Where the harness leaves a battery pack's roof, a small cover has to tidy the exit and hide a catch opening beside it.

Take the midpoint between two locating holes in the roof as datum, with x along the pack and y towards the rear. The holes are 2.2 mm in diameter, 3.6 apart along x, through a roof about 1.7 thick. The catch opening is 4.6 x 2.6, centred at x -9.3, y -6.1. The harness outlet starts at y +2.3 and spans x -6.5 to +8.5. The wires rise from y +4.1 rearwards and may rest against the cover. The roof's front edge is at y -9.5, and 6 mm is free above the roof.

The roof is PC-ABS V0, and the cover needs the same flame rating. It sees fingers but no set load, in 35 °C air. It is never removed. We build 300,000 packs a year, with one in each.

The cover is never removed and the roof is PC-ABS V0, so I mould it in the same plastic and solvent-cement it. No clips are needed.

The plate is 23.8 x 12.8 x 1.3 mm. It reaches over the catch opening at one end, and its rear edge stops where the wires rise. The top edge is rounded by 0.4 mm and the face has a 0.3 mm dish.

Two 2 mm pegs, 2.3 long, give 0.1 mm of play all round in the holes and place the cover while the cement sets. Their ends are chamfered.

Underneath, a hollow foot of 9 x 11 mm with a 0.9 mm rim lifts the plate 0.7 mm, and a 20 mm rib runs along the plate. The foot's rear side hangs over the outlet, so the cement holds on the other three sides, the rib and the pegs. The underside is the parting face, with foot and pegs along the draw.

The part in FreeCAD (millimetres):

```python
"""Exit cover. The origin is the middle of the plate's underside, 2.3 in front of the brief's datum and 0.7 above the roof.

LID_Y and PEG_Y are measured from the pack's front face, which lies 14.5 in front of the datum.
"""

import math

import FreeCAD as App
import Part
from FreeCAD import Vector

ROOT_R = 0.4
DRAFT = 0.5
FIT = 0.3
LID_Y = 12.2
LID_L = 23.8
LID_W = 12.8
LID_T = 1.3
LID_R = (1.5, 4)
LID_FOOT, LID_EDGE, DISH_R, DISH = (9, 11, 0.7), 0.4, 50, 0.3
FOOT_RIM, LID_RIB_L = 0.9, 20
PEG_Y, PEG_D, PEG_L, PEG_PITCH = 14.5, 2, 2.3, 3.6  # the pegs place it on the roof


def centred_box(length, width, height, z=0):
    return Part.makeBox(length, width, height, Vector(-length / 2, -width / 2, z))


def upright_edges(shape):
    return [e for e in shape.Edges if abs(e.tangentAt(e.FirstParameter).z) > 0.99]


plate = centred_box(LID_L, LID_W, LID_T)
plate = plate.makeFillet(LID_R[0], [e for e in upright_edges(plate) if e.CenterOfMass.y < 0])
plate = plate.makeFillet(LID_R[1], [e for e in upright_edges(plate) if e.CenterOfMass.y > 0])
plate = plate.makeFillet(LID_EDGE, [e for e in plate.Edges if e.BoundBox.ZMin > LID_T - 0.01])
dish = Part.makeSphere(DISH_R, Vector(0, 0, LID_T - DISH + DISH_R), Vector(0, 1, 0))

foot_hollow = centred_box(
    LID_FOOT[0] - 2 * FOOT_RIM, LID_FOOT[1] - 2 * FOOT_RIM, LID_FOOT[2], -LID_FOOT[2]
)
foot_hollow = foot_hollow.makeFillet(ROOT_R, upright_edges(foot_hollow))
foot = centred_box(*LID_FOOT, -LID_FOOT[2])
foot = foot.makeFillet(FOOT_RIM + ROOT_R, upright_edges(foot)).cut(foot_hollow)

rib_r = FOOT_RIM / 2
rib_x = LID_RIB_L / 2 - rib_r
rib_outline = Part.Wire(
    [
        Part.LineSegment(Vector(-rib_x, -rib_r, 0), Vector(rib_x, -rib_r, 0)).toShape(),
        Part.Arc(
            Vector(rib_x, -rib_r, 0), Vector(rib_x + rib_r, 0, 0), Vector(rib_x, rib_r, 0)
        ).toShape(),
        Part.LineSegment(Vector(rib_x, rib_r, 0), Vector(-rib_x, rib_r, 0)).toShape(),
        Part.Arc(
            Vector(-rib_x, rib_r, 0), Vector(-rib_x - rib_r, 0, 0), Vector(-rib_x, -rib_r, 0)
        ).toShape(),
    ]
)
rib = Part.Face(rib_outline).extrude(Vector(0, 0, -LID_FOOT[2]))

pegs = []
for x in (-PEG_PITCH / 2, PEG_PITCH / 2):
    peg = Part.makeCone(
        PEG_D / 2,
        PEG_D / 2 - PEG_L * math.tan(math.radians(DRAFT)),
        PEG_L,
        Vector(x, PEG_Y - LID_Y, 0),
        Vector(0, 0, -1),
    )
    pegs.append(peg.makeChamfer(FIT, [e for e in peg.Edges if e.BoundBox.ZMax < -PEG_L + 0.01]))

lid = plate.cut(dish).multiFuse([foot.fuse(rib)] + pegs).removeSplitter()

result = lid
Part.show(result)
```
